A laser welding head of 2.2 kg and a seam sensor of 0.9 kg have to hang in front of a robot's tool adaptor, and go back to the same place after a change. With x to the side and z up from the roll axis, in mm, the adaptor has four M6 on a 96 mm circle at 35, 145, 215 and 325°, locating holes at (±40, 0) and a 25 mm bore to be kept open; the head has four M6 at x = ±15, z = −110 and −140, with locating holes at (0, −106) and (0, −143); and the sensor has two M5 at (112, −40) and (112, −68), with locating holes at (112, −26) and (112, −82). All locating holes are 6 mm, the adaptor's face and the two devices' faces are parallel, the arm's motion can triple the weights, and 300 are needed a year.

As all three faces are parallel, one flat plate can join them, and nothing needs bending or welding. I cut it by laser from 7.94 mm 6061, then drill and ream it.

The plate lies on the adaptor, runs down as a 52 mm wide neck for the head, and has a branch to x = 124 for the sensor. Three times the head's weight is 65 N. At a lever of 100 mm that is 6.5 N m, which makes 17 MPa where the holes leave 37 mm of the neck, so the thickness serves stiffness.

Screws in clearance holes would let the head shift. Each joint therefore has two reamed holes: one takes a pressed 6 mm dowel, the other the 4 mm shank of a diamond pin, which sets the angle and forgives a small error in the distance. A 25 mm hole keeps the roll axis open.

The part in build123d (millimetres):

```python
"""Head bracket. The brief's z is y here; z runs along the roll axis, from 0 on the adaptor's face to the face of the head and the sensor."""

from collections import namedtuple
from dataclasses import dataclass
from functools import cache
from math import cos, radians, sin
from build123d import *

WAYS = {sign + axis: Vector(way) * (1 if sign == "+" else -1) for sign in "+-" for axis, way in zip("XYZ", ((1, 0, 0), (0, 1, 0), (0, 0, 1)))}
PITCH = {3: 0.5, 4: 0.7, 5: 0.8, 6: 1.0, 8: 1.25, 10: 1.5, 12: 1.75}
CLEAR = {3: 3.4, 4: 4.5, 5: 5.5, 6: 6.6, 8: 9.0, 10: 11.0, 12: 13.5}
DRILL_POINT = 0.3  # height of a 118 degree point, in diameters
TIGHT = 0.01  # interference of the dowels and of the diamond pins' shanks
CUT = Mode.SUBTRACT
APART = Mode.PRIVATE


def polar(radius, angle, centre=(0, 0)):
    return centre[0] + radius * cos(radians(angle)), centre[1] + radius * sin(radians(angle))


def circle_of(pcd, angles, centre=(0, 0)):
    return [polar(pcd / 2, angle, centre) for angle in angles]


def grid(us, vs):
    return [(u, v) for u in us for v in vs]


def point(way, level, at=(0, 0)):
    u, v = at
    return Vector({"X": (level, u, v), "Y": (u, level, v), "Z": (u, v, level)}[way[-1]])


def stand(way, level=0, at=(0, 0), turn=0):
    """The place of a part whose own z points that way."""
    return Plane(point(way, level, at), WAYS["+Y" if way[1] == "X" else "+X"], WAYS[way]).location * Rot(0, 0, turn)


def outline(corners):
    """A sketch through corners (u, v), or (u, v, radius) where they are rounded."""
    turning = sum(a[0] * b[1] - a[1] * b[0] for a, b in zip(corners, [*corners[1:], corners[0]]))
    with BuildSketch() as sketch:
        Polygon(*[corner[:2] for corner in corners[:: 1 if turning > 0 else -1]], align=None)
        for u, v, *radius in corners:
            if radius and radius[0]:
                fillet(sketch.vertices().sort_by_distance((u, v))[0], radius[0])
    return sketch.sketch


def pad(axis, sketch, start, end, draft=0, edge=0, mode=Mode.ADD):
    """Extrudes a sketch between two levels of an axis; edge rounds the far end."""
    way = WAYS[("+" if end > start else "-") + axis]
    plane = {"X": Plane.YZ, "Y": Plane.XZ, "Z": Plane.XY}[axis]
    faces = [Pos(point(axis, start)) * (plane * face) for face in sketch.faces()]
    faces = [face if face.normal_at().dot(way) > 0 else -face for face in faces]
    solids = extrude(faces, abs(end - start), dir=way, taper=draft, mode=APART).solids()
    if edge:
        solids = [solid.fillet(edge, solid.faces().sort_by(Axis((0, 0, 0), way))[-1].edges()) for solid in solids]
    return solids[0] if mode == APART else add(solids, mode=mode)


def rod(axis, d, start, end, at=(0, 0), mode=Mode.ADD):
    solid = Solid.make_cylinder(d / 2, abs(end - start), Plane(stand("+" + axis, min(start, end), at)))
    return solid if mode == APART else add(solid, mode=mode)


def turned(axis, section, at=(0, 0), mode=Mode.ADD):
    """Revolves a section of corners (diameter, level), or (diameter, level, radius)."""
    place = Plane(stand("+" + axis, 0, at))
    face = Plane(place.origin, place.x_dir, -place.y_dir) * outline([(d / 2, *rest) for d, *rest in section])
    solid = revolve(face, Axis(place.origin, place.z_dir), mode=APART).solid()
    return solid if mode == APART else add(solid, mode=mode)


@dataclass
class Holes:
    """Holes made from one side. level is their mouth; spot is (diameter, height) of a counterbore above it."""

    way: str
    level: float
    at: list
    d: float
    depth: float
    kind: str = "drilled"
    through: bool = False
    spot: tuple = ()
    fine: float = 0
    runout: float = 3  # pitches drilled beyond a blind thread

    @property
    def pitch(self):
        return self.fine or PITCH[self.d]

    @property
    def drill(self):
        return {"drilled": lambda: self.d, "reamed": lambda: round(self.d - 0.2, 1), "tapped": lambda: round(self.d - self.pitch + 0.01, 1)}[self.kind]()

    @property
    def drilled_depth(self):
        return self.depth if self.through or self.kind == "drilled" else self.depth + (self.runout * self.pitch if self.kind == "tapped" else 1)

    def tools(self):
        section = [(0, 0.5), (self.d, 0.5)] if not self.spot else [(0, self.spot[1]), self.spot, (self.spot[0], 0), (self.d, 0)]
        if self.through:
            section += [(self.d, -self.depth - 0.5), (0, -self.depth - 0.5)]
        else:
            step = [] if self.kind == "drilled" else [(self.drill, -self.depth), (self.drill, -self.drilled_depth)]
            section += [(self.d, -self.depth), *step, (0, -self.drilled_depth - DRILL_POINT * self.drill)]
        tool = turned("Z", section, mode=APART)
        return [stand(self.way, self.level, at) * tool for at in self.at]

    def threads(self):
        mouths = [point(self.way, self.level, at) for at in self.at] * (self.kind == "tapped")
        return [{"male": False, "d": self.d, "pitch": self.pitch, "from": list(p), "to": list(p - WAYS[self.way] * self.depth)} for p in mouths]


def machine(*features):
    add([tool for feature in features for tool in feature.tools()], mode=CUT)


def clearance(way, level, at, screw, depth, **more):
    return Holes(way, level, at, CLEAR[screw], depth, through=True, **more)


def reamed(way, level, at, d, depth, **more):
    return Holes(way, level, at, d, depth, "reamed", **more)


RV_DOWEL = 8
ADAPTOR_BORE = 25
HEAD_PLATE_T = 7.94
HEAD_BOLTS = grid((-15, 15), (-110, -140))
BRACKET_BOLTS = circle_of(96, (35, 145, 215, 325))
SENSOR_BOLTS = grid((112,), (-68, -40))
BRACKET_DOWELS, HEAD_DOWELS, SENSOR_DOWELS, SHORT_DOWEL = grid((-40, 40), (0,)), grid((0,), (-106, -143)), grid((112,), (-82, -26)), (6, 14)
Diamond = namedtuple("Diamond", "shank shank_l head head_l land grams")
DIAMONDS = {"Bracket diamond pin": Diamond(4, 7.5, 5.97, 7.5, 1, 1.7), "Tray diamond pin": Diamond(4, 4.5, 5.96, 9, 1, 1.6), "Cover diamond pin": Diamond(5, 5.5, 3.94, 4.5, 0.7, 1.1),
            "Output dowel": Diamond(RV_DOWEL, 9.5, 7.98, 10.5, 1.5, 6.2), "Sleeve dowel": Diamond(5, 5.5, 4.98, 8, 1, 1.6)}
BRACKET_DIAMOND, TRAY_DIAMOND, COVER_DIAMOND, OUTPUT_DIAMOND, SLEEVE_DIAMOND = DIAMONDS.values()
HEAD_PLATE = [(-49, 37, 9), (-49, -38, 9), (-26, -64, 12), (-26, -151, 8), (26, -151, 8), (26, -90, 12), (124, -90, 8), (124, -18, 8), (49, -18, 12), (49, 37, 9)]
HEAD_PLATE_HOLES = [clearance("+Z", HEAD_PLATE_T, BRACKET_BOLTS + HEAD_BOLTS, 6, HEAD_PLATE_T), clearance("+Z", HEAD_PLATE_T, SENSOR_BOLTS, 5, HEAD_PLATE_T),
                    *[reamed("+Z", HEAD_PLATE_T, at, d - TIGHT, HEAD_PLATE_T, through=True) for *at, d in zip(BRACKET_DOWELS, HEAD_DOWELS, SENSOR_DOWELS, (SHORT_DOWEL[0], BRACKET_DIAMOND.shank))]]


@cache
def make_head_bracket():
    with BuildPart() as bracket:
        pad("Z", outline(HEAD_PLATE), 0, HEAD_PLATE_T)
        rod("Z", ADAPTOR_BORE, 0, HEAD_PLATE_T, mode=CUT)  # leaves the adaptor's bore open
        machine(*HEAD_PLATE_HOLES)
    return bracket.part


def on(frame, way, level, points):
    return [frame * stand(way, level, at) for at in points]


def mouths(frame, holes):
    return on(frame, holes.way, holes.level, holes.at)


result = make_head_bracket()
```
